The fastest compound gear of a steering servo takes the drive straight from the motor. Its axis is a fixed 1.2 mm steel pin in a boss 2.6 mm across. Z 0 is the top of that boss; the deck lies at Z -1.4.

- Input: brass pinion 6.0 mm away, 8 teeth, module 0.3, 25°, shifted out 0.25 module, Z -1.4 to -0.3.
- Output: acetal wheel 6.6 mm away, 35 teeth, module 0.3, 25°, shifted in 0.25 module, Z 0.9 to 2.6.
- Another gear on the same pin rests on this one at Z 2.9 and turns at a different speed.
- Beside it, the case leaves a radius of 5.2 mm free.

It runs at 3,750 rpm unloaded and gets 0.007 N·m at stall. Grease is applied once, at assembly. Annual quantity: 200,000.

Forty teeth in the input mesh give a 32-tooth wheel, and 44 in the output mesh give a 9-tooth pinion. The load on the wheel is only 0.007 / 0.0048 = 1.5 N, so a 0.9 mm face is enough; it runs 0.2 mm above the deck.

The wheel lies below the top of the pin's boss, so the gear needs a cup 2.9 mm wide and 1.2 mm deep. That cup is deeper than the wheel and wider than the pinion's root circle. Without more material it would nearly cut the pinion off the wheel. A 4.5 mm hub round the cup joins them and ends 0.3 mm under the acetal wheel.

On top, a smooth ring 2.1 mm wide stands 0.1 mm above the teeth, so the next gear slides on a plain face instead of tooth ends.

The gear is nylon, PA6, since it runs between brass and acetal. It is moulded to size with a 1.23 mm bore.

CAD program (FreeCAD, mm):

```python
"""First gear. Its hub is a cup over the deck's pin boss, and the third gear rests on the ring at its top"""

import math
import FreeCAD as App
import Part
from FreeCAD import Vector

LEAD_IN = 0.3
MESH_1 = (0.3, 8, 32)
MESH_2 = (0.3, 9, 35)
PRESSURE_ANGLE, SHIFT, TOPPING = 25, 0.25, 0.05  # in modules: pinions shifted out and wheels in, and what comes off the pinions' tips
BACKLASH = 0.05
MIDDLE_PIN_D = 1.2
PIN_PLAY = 0.03
WHEEL_GAP = 0.3
FIRST_Z, SECOND_Z = 18.4, 20.5  # undersides of the first two wheels
FIRST_FACE = 0.9
SECOND_FACE = 1.7
THIRD_Z = SECOND_Z + SECOND_FACE + WHEEL_GAP
CUP_D = 2.9
FIRST_CUP_H = 1.2
FIRST_HUB_D = 4.5
THRUST_D, THRUST_H = 2.1, 0.1  # the smooth ring on the end of a pinion
GATE_R, GATE_D, GATE_PIP, WELL_D, WELL_DEPTH = 3.1, 0.6, 0.2, 1.3, 0.3  # three pin gates, sunk in each compound gear's underside


def polar(radius, degrees, z=0):
    return Vector(radius * math.cos(math.radians(degrees)), radius * math.sin(math.radians(degrees)), z)


GATES = [polar(GATE_R, angle) for angle in (0, 120, 240)]


def tip_radius(module, teeth, shift):
    return module * (teeth / 2 + 1 + shift - (TOPPING if shift > 0 else 0))


def gear_outline(module, teeth, shift, thinning, z, first=0):
    """Involute spur teeth at height z, the first of them so many pitches from +X."""
    angle = math.radians(PRESSURE_ANGLE)
    pitch_r = module * teeth / 2
    base_r, root_r, tip_r = pitch_r * math.cos(angle), pitch_r - module * (1.25 - shift), tip_radius(module, teeth, shift)
    thickness = module * (math.pi / 2 + 2 * shift * math.tan(angle)) - thinning

    def roll(radius):
        return math.acos(min(base_r / radius, 1))

    def half_width(radius):
        return math.degrees(thickness / (2 * pitch_r) + math.tan(angle) - angle - math.tan(roll(radius)) + roll(radius))

    # Below the foot the gap is a full round, tangent to both flanks, so that the root has no notch
    foot_r = pitch_r
    for _ in range(20):
        gap = math.pi / teeth - math.radians(half_width(foot_r))
        half_gap, slant = foot_r * math.sin(gap), gap + roll(foot_r)
        foot_r = math.hypot(half_gap, root_r + half_gap * (1 - math.sin(slant)) / math.cos(slant))
    start_r = max(base_r, foot_r)
    flank = [start_r + (tip_r - start_r) * part for part in (0, 0.15, 0.4, 0.7, 1)]
    step, foot, land = 360 / teeth, half_width(foot_r), half_width(tip_r)

    def tooth_side(at, side):
        """The edges of one side of a tooth, from its foot to its tip."""
        edges = []
        if foot_r < base_r:
            edges.append(Part.makeLine(polar(foot_r, at + side * foot, z), polar(base_r, at + side * foot, z)))
        curve = Part.BSplineCurve()
        curve.interpolate([polar(r, at + side * half_width(r), z) for r in flank])
        edges.append(curve.toShape())
        return edges

    outline = []
    for at in ((first + k) * step for k in range(teeth)):
        outline += tooth_side(at, -1)
        outline.append(Part.makeLine(polar(tip_r, at - land, z), polar(tip_r, at + land, z)))
        outline += reversed(tooth_side(at, 1))
        outline.append(Part.Arc(polar(foot_r, at + foot, z), polar(root_r, at + step / 2, z), polar(foot_r, at + step - foot, z)).toShape())
    return Part.Face(Part.Wire(outline))


def pinion_outline(mesh, z):
    """A gap faces -X."""
    return gear_outline(mesh[0], mesh[1], SHIFT, 0, z, first=(mesh[1] + 1) % 2 / 2)


def wheel_outline(mesh, backlash=BACKLASH):
    return gear_outline(mesh[0], mesh[2], -SHIFT, backlash, 0)


def led_in_hole(diameter, depth, z, lead_in=LEAD_IN):
    """A cutter for a hole that runs up from height z, with a chamfered mouth."""
    mouth = Part.makeCone(diameter / 2 + lead_in / 2, diameter / 2, lead_in, Vector(0, 0, z))
    bore = Part.makeCylinder(diameter / 2, depth - lead_in, Vector(0, 0, z + lead_in))
    return mouth.fuse(bore)


def compound_gear(driven, face, driving, teeth_top, top, pin_d, cup_h=0, hub_h=0):
    """A wheel with the next mesh's pinion on top of it, which runs on a pin; origin on the wheel's underside"""
    gear = wheel_outline(driven).extrude(Vector(0, 0, face))
    gear = gear.fuse(pinion_outline(driving, face).extrude(Vector(0, 0, teeth_top - face)))
    if top > teeth_top:
        gear = gear.fuse(Part.makeCylinder(THRUST_D / 2, top)).removeSplitter()
    if hub_h:
        gear = gear.fuse(Part.makeCylinder(FIRST_HUB_D / 2, hub_h)).removeSplitter()
    if cup_h:
        gear = gear.cut(Part.makeCylinder(CUP_D / 2, cup_h))
    gear = gear.cut(led_in_hole(pin_d + PIN_PLAY, top - cup_h, cup_h))
    # Each gate breaks off in a well, short of the wheel's face and away from the thrust faces
    for gate in GATES:
        gear = gear.cut(Part.makeCylinder(WELL_D / 2, WELL_DEPTH, gate))
        gear = gear.fuse(Part.makeCylinder(GATE_D / 2, GATE_PIP, gate + Vector(0, 0, WELL_DEPTH - GATE_PIP)))
    return gear


top = THIRD_Z - FIRST_Z

result = compound_gear(MESH_1, FIRST_FACE, MESH_2, top - THRUST_H, top, MIDDLE_PIN_D, FIRST_CUP_H, SECOND_Z - WHEEL_GAP - FIRST_Z)
Part.show(result)
```
